An auger digs sludge inside an open-fronted hood. This piece closes the hood's left end and holds the auger's bearing there. Datum: the auger's axis (u rearward, v up) and the hood's end face.

- Hood outside: back at u = 140, top at v = 122, with a 112 mm radius between. The roof ends at u = -66. Below, a 45 mm radius leads into a lip that ends at u = 107, v = -99.
- Flights: 95 mm radius.
- Bearing housing: 66 mm spigot. Its 124 mm flange sits on the inner side, with four M8 screws on a 106 mm circle at 45°. The flange is bedded in sealant, which keeps water out of that joint.
- It must run true with the other bearing's seat, 652 mm away.
- A flat cover goes on outside. Water at 1 bar must not reach the bearing under it.
- A jammed stone loads the bearing with 3.2 kN.
- 60 a year.

I use 8 mm S235 plate: thick enough for a seal groove on one face and a machined seat on the other. The outline is laser-cut to follow the hood, so the plate also holds the hood's shape while it is welded.

Welding pulls the plate out of true. The 66 mm bore and a 1 mm deep spot face, 125 mm across, are therefore cut afterwards, in line with the far seat.

The outer face has an O-ring groove, 5 mm wide and 2.7 mm deep, just outside the bore. Between groove and spot face 4.3 mm of steel remains. Four M8 threads near the edge hold the cover, besides the housing's own screws.

The front edge stops at u = -66, so the flights reach the sludge 29 mm ahead of it. The bottom is at v = -100, 5 mm below the flights, with a 95 mm radius in front to ride up over lumps.

The model, in CadQuery:

```python
"""Cheek."""

import cadquery as cq

CLEAR = {3: 3.4, 4: 4.5, 5: 5.5, 6: 6.6, 8: 9, 10: 11, 12: 13.5, 16: 17.5, 20: 20.5, 22: 22.5, 36: 36.5}
CHEEK_T = 8
HOOD_FRONT, HOOD_BACK, HOOD_TOP, HOOD_LOW, HOOD_R, LIP_R = -66, 140, 122, -100, 112, 45
END_BOLTS = [(8, 96), (-50, 84), (100, -68), (32, -84)]
HOUSING_SPIGOT = 66
TAIL_FLANGE_D = 124
SPOT_FACE = 1
FACE_RING, FACE_GROOVE = (75, 3.5), (5, 2.7)  # O-ring under the cover, on its groove's inner wall
TAIL_PCD = 106


def hood_end(thickness):
    body = cq.Workplane(origin=(HOOD_FRONT, HOOD_LOW, 0)).box(
        HOOD_BACK - HOOD_FRONT, HOOD_TOP - HOOD_LOW, thickness, centered=False
    )
    for x, y, radius in [(HOOD_FRONT, HOOD_LOW, 95), (HOOD_BACK, HOOD_LOW, LIP_R - 10), (HOOD_BACK, HOOD_TOP, HOOD_R)]:
        body = body.edges(cq.selectors.NearestToPointSelector((x, y, thickness / 2))).fillet(radius)
    return body


def face_groove(z, way):
    """The groove of a face O-ring, sunk that way from the face at z."""
    r, (width, depth) = FACE_RING[0] / 2, FACE_GROOVE
    return cq.Workplane(origin=(0, 0, z)).circle(r + width).circle(r).extrude(way * depth)


def cheek_blank():
    return (
        hood_end(CHEEK_T)
        .faces(">Z")
        .workplane(origin=(0, 0, 0))
        .pushPoints([(0, 0)])
        .hole(HOUSING_SPIGOT)
        .faces(">Z")
        .workplane(origin=(0, 0, 0))
        .polarArray(TAIL_PCD / 2, 45, 360, 4)
        .hole(CLEAR[8])
        .faces(">Z")
        .workplane(origin=(0, 0, 0))
        .pushPoints(END_BOLTS)
        .hole(8)
    )


result = (
    cheek_blank()
    .cut(cq.Workplane().circle(TAIL_FLANGE_D / 2 + 0.5).extrude(SPOT_FACE))
    .cut(face_groove(CHEEK_T, -1))
)
```
